A loose bundle of wires and air tubes, about 18 mm across, runs up through a steel tube in a robot's base and twists by up to 170° each way as the robot turns. Protect it from the tube's two ends. The tube is 28 mm outside, 27 mm at its upper end, with a 24 mm bore, opened at each end to 24.6 mm for a depth of 8.5 mm. Outside, both tips taper to 26.5 mm, the lower one over its last 3 mm to lead a seal on. At the lower end a shaft seal for 28 mm is slid on over whatever is fitted there. The piece must stay put without tools or glue; two per robot make 800 a year.

The wires rub as they twist, so the edge they touch should be smooth plastic. Acetal slides well and turns cleanly from tube.

A sleeve 24.68 mm across presses 0.08 mm tight into the 24.6 mm counterbore and holds itself. Its first millimetre tapers to 24.2 mm so that it starts straight. The sleeve is 8 mm long in a bore 8.5 mm deep, so the flange always seats on the tube's end before the sleeve bottoms.

The bore is 22 mm. That passes the 18 mm bundle and stands 1 mm proud of the steel bore all round. At the mouth it opens in two cones to 24.5 mm, and the edge there is rounded 0.3 mm, so the bundle never bends over a sharp corner. The flange is 3 mm thick and tapers from 26.5 mm at the tube, flush with the tube's tip, to 25.5 mm at the mouth. That leaves a rim 0.5 mm wide, its rounding included. A straight flange of 27.5 mm would be too wide for the seal: the free lip of a 28 mm seal is only about 27 mm across, so it would catch on the flange's square corner and could be cut or turned over. The tapered flange passes inside the lip with about 0.25 mm to spare all round, and the lip first touches the tube's own taper.

The model, in build123d:

```python
"""J1 bush."""

from collections import namedtuple
from types import SimpleNamespace
from build123d import *

BUSH_PRESS = 0.08
LEAD = 0.5
Bush = namedtuple("Bush", "seat bore length flange lip")  # acetal, wherever the harness leaves a steel bore
J1_BUSH = Bush(24.6, 22, 8, 26.5, 3)  # its flange passes inside the free lip of the tube's seal
MOUTH_ROUND = 0.3
FEATURES = []  # as they are cut, for the shop's programs


def feature(kind, solids, mode=Mode.SUBTRACT, **sizes):
    FEATURES.append(SimpleNamespace(kind=kind, **sizes))
    add(solids, mode=mode)


def steps_to_points(start, steps, inner, chamfer):
    """(radius, z) along steps (diameter, to z[, diameter there]), with each outside corner chamfered."""
    points, sign = [], -1 if inner else 1
    for k, (d, end, *taper) in enumerate(steps):
        for r, z, way, other in ((d / 2, start, 1, k - 1), ((taper or [d])[0] / 2, end, -1, k + 1)):
            drop = sign * (r - steps[other][2 if other < k and len(steps[other]) > 2 else 0] / 2) if 0 <= other < len(steps) else r
            edge = min(chamfer, drop / 2)
            points += [(r - sign * edge, z), (r, z + way * edge)][::way] if r > 4 * inner and edge > 0.1 else [(r, z)]
        start = end
    return points


def turned(start, outside, bore=(), chamfer=LEAD - 0.1):
    """A round piece along z, from its steps outside and inside."""
    outer, inner = steps_to_points(start, outside, False, chamfer), steps_to_points(start, bore or [(0, outside[-1][1])], True, chamfer)
    half = Face(Wire.make_polygon([(r, 0, z) for r, z in outer + inner[::-1]]))
    feature("turn", Solid.revolve(half, 360, Axis.Z), Mode.ADD, outer=outer, inner=inner if bore else [])


bush = J1_BUSH

with BuildPart() as liner:
    turned(-bush.length, [(bush.seat - 0.4, 1 - bush.length, bush.seat + BUSH_PRESS), (bush.seat + BUSH_PRESS, 0), (bush.flange, bush.lip, bush.flange - 1)],
           [(bush.bore, bush.lip - 3), (bush.bore, bush.lip - 1, bush.bore + 1.2), (bush.bore + 1.2, bush.lip, bush.bore + 2.5)], chamfer=0)
    fillet(liner.edges().group_by(Axis.Z)[-1].sort_by(SortBy.LENGTH)[0], MOUTH_ROUND)  # the mouth's edge, where the bundle rubs
    FEATURES.append(SimpleNamespace(kind="round", d=bush.bore + 2.5, r=MOUTH_ROUND))

result = liner.part
```
